Here is the middle of an omni wheel that rolls on a 58 mm circle. Datum is the axis, with z = 0 at mid-plane and +z outward.

Ten rollers, 13 mm across and 19.5 mm long, lie tangentially at 22.5 mm radius. Five are at z = 6.5, at 36°, 108° and so on; five are at z = -6.5, at 0°, 72° and so on. They turn on 2 mm pins, 23.5 to 24.5 mm long. Two identical side covers close the rows at z = ±6.5. They have a 10.5 mm bore and M2 screws at 23.5 mm radius, midway between rollers, with nuts 4 mm across flats.

The hub comes from -z: a hexagon 7 mm across flats, corners turned to 7.8 mm, one flat facing 13.5°, ending at z = 5.5 with a 0.8 mm chamfer. An M3 screw from outside holds it.

One roller may carry 16 N, and a stall brings 0.93 N m. Play, squash and tilt can lower the wheel by 0.8 mm, and only rollers may touch the floor. 9,000 a year.

Arms, pin seats, nut pockets and a driven socket in one piece call for a moulding, and PA6 is tough enough for the arms.

The core meets each cover at the pins' centre plane, so pins and rollers are simply laid in. The seats are 24.6 mm long and closed at their ends, which holds even the longest pin. Roller pockets are 20 mm wide, with a floor 0.6 mm below the rollers. The arms end at 27.7 mm radius, 1.3 mm inside the rolling circle, against the 0.8 mm the wheel can sink.

The hexagon is gripped only over the last 7 mm, at 6.94 mm across flats. Before that it has 0.2 mm of play and draft, so the hub slides in easily. The hub's chamfer leaves 6.2 mm of that, so at stall the flats' edges bear 930 / (6 × 6.2 × 1.72² / 3) = 25 MPa, which PA6 stands for short spells.

Raised 10.3 mm pilots centre the covers. Small ribs hold the nuts until their screws come. Hollows between hub and pockets keep the pocket floors and the middle web near 2 mm, and the wall round the hexagon to 3 mm.

The part in CadQuery (millimetres):

```python
"""Wheel core."""

import math
import cadquery as cq

WHEEL_D = 58
M3_HOLE = 3.4
M2_HOLE = 2.2
LEAD_IN, ROOT_RADIUS = 0.3, 0.3  # entry chamfers; inside corners of the mouldings
ROLLERS = 5  # in a row
STAGGER = 180 / ROLLERS
ROLLER_D = 13
ROLLER_R = (WHEEL_D - ROLLER_D) / 2
ROW_Z = 6.5
ARM_R, ARM_HALF = 27.7, 5  # the arms stay off the floor when payload cants the wheel and flattens the tread
POCKET_W, POCKET_FLOOR, POCKET_CORNER, POCKET_DRAFT = 20, 15.4, 3, 1.5
WEB_R = 16.5
PILOT_D, PILOT_H, CORE_FLOOR = 10.3, 1.5, 2.5
WHEEL_WALL, RIB_W, CELL_CORNER, CORE_HUB_D, CELL_FLOOR_Z, DRAFT = 2, 1.2, 0.8, 13, 1, 1
CELL_FILLET, NECK_FROM, NECK_TO, NECK_W, NECK_DEPTH = 0.5, 14, 20.4, 1.4, 2.8
SCREW_R = 23.5
NUT_SEAT, NUT_POCKET, CRUSH_RIB = 2.8, 4.1, 0.2  # three ribs keep each nut in until its screw comes
AXLE_D, AXLE_L, AXLE_PLAY = 2, 24, 0.1
AXLE_END_PLAY = 0.3  # at each end, so that the seat takes the longest pin that ISO 8734 allows
WHEEL_TURN = -13.5  # an outer arm's angle from one of the hub's flats
HEX_AF = 7
HEX_PRESS, HEX_SEAT_L, HEX_PLAY = 0.06, 7, 0.2  # the wheel's screw draws it onto the hexagon, which grips at the socket's deep end
NUTS = {2: (4, 1.6), 4: (7, 3.2)}  # ISO 4032: flats, height


def lean(height, angle):
    return height * math.tan(math.radians(angle))


def regular_polygon(apothem, sides, rotation=0):
    """A sketch of a regular polygon, with a corner at the angle rotation from +x."""
    radius = apothem / math.cos(math.pi / sides)
    angles = [math.radians(rotation + 360 / sides * (i % sides)) for i in range(sides + 1)]
    return cq.Sketch().polygon([(radius * math.cos(a), radius * math.sin(a)) for a in angles])


def turn(tool, angle):
    return tool.rotate((0, 0, 0), (0, 0, 1), angle)


def pockets(low, high):
    """A row's five roller pockets from z = low to high; they widen away from the wheel's middle."""
    grow = lean(high - ROW_Z, POCKET_DRAFT)
    length = WHEEL_D / 2 - 6
    outline = (
        cq.Sketch()
        .parray(POCKET_FLOOR - grow + length / 2, STAGGER, 360, ROLLERS)
        .rect(length, POCKET_W + 2 * grow)
        .reset()
        .vertices()
        .fillet(POCKET_CORNER + grow)
    )
    return cq.Workplane("XY", origin=(0, 0, high)).placeSketch(outline).extrude(low - high, taper=POCKET_DRAFT)


def cells(hub_d, depth):
    """Five hollows between hub, ribs and pocket floors, each with a slot up its arm's neck, from the seam toward -z."""
    outline = (
        regular_polygon(POCKET_FLOOR - WHEEL_WALL, ROLLERS)
        .push([cq.Location((0, 0, 0), (0, 0, 1), STAGGER)])  # the circle starts inside a rib
        .circle(hub_d / 2, mode="s")
        .reset()
        .parray(POCKET_FLOOR / 2, STAGGER, 360, ROLLERS)
        .rect(POCKET_FLOOR, RIB_W, mode="s")
        .reset()
        .vertices()
        .fillet(CELL_CORNER)
    )
    seam = (0, 0, ROW_Z)
    hollows = (
        cq.Workplane("XY", origin=seam)
        .placeSketch(outline)
        .extrude(-depth, taper=DRAFT)
        .faces("<Z")
        .edges()
        .fillet(CELL_FILLET)
    )
    slots = (
        cq.Workplane("XY", origin=seam)
        .polarArray((NECK_FROM + NECK_TO) / 2, 0, 360, ROLLERS)
        .slot2D(NECK_TO - NECK_FROM, NECK_W)
        .extrude(-NECK_DEPTH, taper=DRAFT)
        .faces("<Z")
        .edges()
        .fillet(CELL_FILLET)
    )
    return hollows.union(slots)


def pin_seat():
    return (
        cq.Workplane("XZ", origin=(ROLLER_R, 0, ROW_Z))
        .circle((AXLE_D + AXLE_PLAY) / 2)
        .extrude(AXLE_L / 2 + AXLE_END_PLAY, both=True)
    )


def nut_pocket():
    """The pocket for the nut of the arm on +x, less its crush ribs."""
    seat = (SCREW_R, 0, ROW_Z - NUT_SEAT)
    height = NUTS[2][1]
    rib = cq.Solid.makeCone(CRUSH_RIB / 4, CRUSH_RIB, height, cq.Vector(0, 0, -height))
    ribs = (
        cq.Workplane("XY", origin=seat)
        .polarArray(NUT_POCKET / 2, 60, 360, 3)
        .eachpoint(lambda loc: rib.moved(loc), True)
    )
    return (
        cq.Workplane("XY", origin=seat)
        .placeSketch(regular_polygon(NUT_POCKET / 2, 6, 30))
        .extrude(NUT_SEAT - ARM_HALF)
        .cut(ribs)
    )


def star_section(inner, side):
    """Half a row's section: the round rim on one side of the seam, closed through the points inner."""
    face = ROW_Z + side * ARM_HALF
    reach = ARM_HALF * math.sqrt(0.5)
    return (
        cq.Workplane("XZ")
        .polyline([(ARM_R, ROW_Z), *inner, (ARM_R - ARM_HALF, face)])
        .threePointArc((ARM_R - ARM_HALF + reach, ROW_Z + side * reach), (ARM_R, ROW_Z))
        .close()
    )


def core_half():
    """One row's half of the core, with the pilot for its shell and the pockets for the nuts."""
    pilot, top, back = PILOT_D / 2, ROW_Z + PILOT_H, ROW_Z - ARM_HALF
    half = star_section([(pilot, ROW_Z), (pilot, top - LEAD_IN), (pilot - LEAD_IN, top), (0, top), (0, 0), (WEB_R, 0), (WEB_R + 1, back)], -1)
    roots = [(round(r, 3), round(z, 3)) for r, z in ((pilot, ROW_Z), (WEB_R + 1, back))]
    row = (
        half.revolve(360, (0, 0, 0), (0, 1, 0))
        .edges("%CIRCLE")
        .filter(lambda e: (round(e.radius(), 3), round(e.Center().z, 3)) in roots)
        .fillet(ROOT_RADIUS)
        .cut(pockets(-1, ROW_Z + 1))
        .cut(cells(CORE_HUB_D, ROW_Z - CELL_FLOOR_Z))
    )
    seat, nut = pin_seat(), nut_pocket()
    for k in range(ROLLERS):
        row = row.cut(turn(seat, STAGGER * (2 * k + 1))).cut(turn(nut, STAGGER * 2 * k))
    return row.faces(">Z").workplane().polarArray(SCREW_R, 0, 360, ROLLERS).hole(M2_HOLE)


def hex_socket():
    """Takes the hub's hexagon from the inner side: a mouth, a drafted way with play, a lead-in, and the seat, which grips and has no draft."""
    mouth, floor = -ROW_Z - PILOT_H, ROW_Z + PILOT_H - CORE_FLOOR
    seat, loose, tight = floor - HEX_SEAT_L, HEX_AF + HEX_PLAY, HEX_AF - HEX_PRESS
    wide = loose + 2 * lean(seat - mouth, 0.5)
    hexagons = [
        regular_polygon(flats / 2, 6, 30 - WHEEL_TURN)
        .vertices()
        .fillet(2 * ROOT_RADIUS)
        .reset()
        .moved(cq.Location(cq.Vector(0, 0, z)))
        for z, flats in ((mouth, wide + 2 * LEAD_IN), (mouth + LEAD_IN, wide), (seat - 2 * LEAD_IN, loose), (seat, tight), (floor, tight))
    ]
    return cq.Workplane("XY").placeSketch(*hexagons).loft(ruled=True).faces(">Z").edges().fillet(ROOT_RADIUS)


row, socket = core_half(), hex_socket()
other_row = turn(row.rotate((0, 0, 0), (1, 0, 0), 180), STAGGER)
core = row.union(other_row).cut(socket).faces(">Z").workplane().hole(M3_HOLE)

result = core
```
